- Two pouch cells, 70 g together, lie side by side on a circuit board. This part keeps them there through launch.
- Datum: the board's top, midway between the cells. The pair fills y = ±34.5 mm, x = -23.75 to 27.75 mm, and is 10 mm high.
- The last 4.5 mm at the +x end is a protection circuit and must not be pressed.
- Foam pads, 1.5 mm thick, go on top and at both outer sides, and should be squeezed to 1 mm.
- Transfer tape under each cell sticks it to the board, and still lets it be changed.
- The board has holes for M2 screws and nuts at (7, -40.7) and (-7, 40.7). Its edges are at y = ±45 mm.
- The next board's underside is 15 mm up. Three screw heads hang 1.6 mm below it, at (-8, -8), (-8, 7) and (7, 0).
- Load: 27 g in any direction, about 19 N.
- Cells get changed, so it must come off.
- 20 a year.

A hat-shaped strap over both cells needs only the two screws that the board offers. It is cut by laser from 1 mm 5052-H32 and folded four times, with an inner radius of 1 mm that this alloy takes without cracking.

Inside, it is 71 mm wide and 11 mm high. That leaves 1 mm at each side and above the cells, which is the squeezed thickness of the foam. Its top lies 12 mm over the board, 3 mm below the next one and 1.4 mm below the screw heads there. A width of 24 mm, centred on the datum, spreads the pressure and stays well off the protection circuit. Along x the strap has no stop, and the tape must hold the cells: 19 N on even 1000 mm² of it is 0.02 MPa, which such tape carries easily.

As a simply supported beam, the top sees 19 × 71/8 = 170 N mm on a section modulus of 4 mm³. That is about 42 MPa, against a yield near 190. The feet run out to y = ±44 mm, just inside the board's edge, and leave flat metal under the screw heads.

CAD program (CadQuery, mm):

```python
"""Battery strap."""

import cadquery as cq

M2_CLEAR = 2.2
STRAP_W = 24
STRAP_T = 1
STRAP_R = 1
STRAP_IN = 35.5
STRAP_HIGH = 11
STRAP_END = 44
STRAP_SCREW_Y = 40.7
STRAP_SCREW_X = 7  # off the middle, so that the nuts stand clear of plugs under the board
STRAP_HOLES = [(s * STRAP_SCREW_X, -s * STRAP_SCREW_Y) for s in (1, -1)]

half = [
    (STRAP_IN, STRAP_HIGH),
    (STRAP_IN, 0),
    (STRAP_END, 0),
    (STRAP_END, STRAP_T),
    (STRAP_IN + STRAP_T, STRAP_T),
    (STRAP_IN + STRAP_T, STRAP_HIGH + STRAP_T),
]
strap = (
    cq.Workplane("YZ")
    .polyline(half + [(-y, z) for y, z in reversed(half)])
    .close()
    .extrude(STRAP_W / 2, both=True)
)

# the bends: inner sides, then outer sides
strap = strap.edges("|X and (not (<Y or >Y or <Z or >Z))").fillet(STRAP_R)
strap = strap.edges("|X and (<Z or >Z) and (not (<Y or >Y))").fillet(STRAP_R + STRAP_T)

holes = cq.Workplane("XY").pushPoints(STRAP_HOLES).circle(M2_CLEAR / 2).extrude(STRAP_T)

result = strap.cut(holes)
```
